Under each rotor of a crop sprayer, a small motor spins a disc that throws the liquid outward. This part holds the motor and keeps the spray away from it. Heights are from the motor's mounting face.

- Motor: 30 mm diameter, 40 mm long, standing upward; two M2.5 threads 22 mm apart in its face; 8 mm shaft pointing down.
- Shaft seal: 14 mm outside, 3 mm thick.
- The disc's hub, 30.9 mm wide, begins 7 mm below. The disc, 57 mm wide, begins 11.4 mm below.
- A cap closes the top: M34 × 1 thread, 37 mm outside, its lower edge 32 mm above.
- Torque up to 0.08 N m at 10,000 rpm; the motor's heat must get out.
- Crop chemicals and daily washing.
- 2,000 a year.

Every interface here but the two screws is round and shares the shaft's axis, so the body is turned from bar. Aluminium carries the motor's heat to the air, and anodising protects it.

The motor slides into a 30.1 mm bore in a 35 mm barrel. It rests on a 4 mm floor with two 2.9 mm screw holes. The seal's seat is cut 3 mm into that floor from below. A 33 mm recess leaves room for the screw heads, which end 0.5 mm above the hub.

The top carries the M34 × 1 thread, with a relief groove so that the cap closes against the shoulder. The wall is thinnest there, about 1.25 mm, which is ample for 0.08 N m.

Below, the barrel flares to 76 mm and ends 2.4 mm above the disc. It overhangs the disc by 9.5 mm all round, so droplets leave sideways under the rim and are kept from the shaft seal.

The model, in CadQuery:

```python
"""Atomizer body. Holds the disc's motor; its flare shrouds the disc.

z points up along the shaft's axis, and the motor's mounting face is at z = -174.
"""

import cadquery as cq

CONE_FOOT = -142
BODY_D, BODY_THREAD, BODY_TOP, BODY_FLOOR = 35, 34, -136, -174  # M34 x 1
FLARE_FROM, FLARE_D, FLARE_RIM, FLARE_FOOT, RECESS_TOP = -168, 76, -178, -183, -178
SPINNER_D = 30
SPINNER_SHAFT = 8
SPINNER_SCREW_Y = 11
SEAL_D, SEAL_T = 14, 3

RELIEF_W = 2

RECESS_D = 33
BODY_OUTSIDE = [(FLARE_D / 2 - 1, FLARE_FOOT), (FLARE_D / 2, FLARE_FOOT + 1), (FLARE_D / 2, FLARE_RIM), (BODY_D / 2 + 4, FLARE_FROM - 3), (BODY_D / 2, FLARE_FROM),
                (BODY_D / 2, CONE_FOOT), (BODY_THREAD / 2, CONE_FOOT), (BODY_THREAD / 2, BODY_TOP - 0.7), (BODY_THREAD / 2 - 0.7, BODY_TOP)]
BODY_UPPER_BORE = [(SPINNER_D / 2 + 0.35, BODY_TOP), (SPINNER_D / 2 + 0.05, BODY_TOP - 0.5), (SPINNER_D / 2 + 0.05, BODY_FLOOR), (SPINNER_SHAFT / 2 + 0.5, BODY_FLOOR)]
BODY_LOWER_BORE = [(FLARE_D / 2 - 6, FLARE_FOOT), (RECESS_D / 2, RECESS_TOP - 1), (RECESS_D / 2, RECESS_TOP), (SEAL_D / 2, RECESS_TOP), (SEAL_D / 2, RECESS_TOP + SEAL_T),
                   (SPINNER_SHAFT / 2 + 0.5, RECESS_TOP + SEAL_T)]
BODY_RELIEF = BODY_THREAD - 1.4

body = (
    cq.Workplane("XZ")
    .polyline([*BODY_OUTSIDE, *BODY_UPPER_BORE, *reversed(BODY_LOWER_BORE)])
    .close()
    .revolve(360, (0, 0, 0), (0, 1, 0))
)

thread_relief = (
    cq.Workplane("XY", origin=(0, 0, CONE_FOOT))
    .circle(BODY_RELIEF / 2 + 1.5)
    .circle(BODY_RELIEF / 2)
    .extrude(RELIEF_W)
)

screw_holes = (
    cq.Workplane("XY", origin=(0, 0, RECESS_TOP))
    .pushPoints([(0, SPINNER_SCREW_Y), (0, -SPINNER_SCREW_Y)])
    .circle(2.9 / 2)
    .extrude(6)
)

result = body.cut(thread_relief).cut(screw_holes)
```
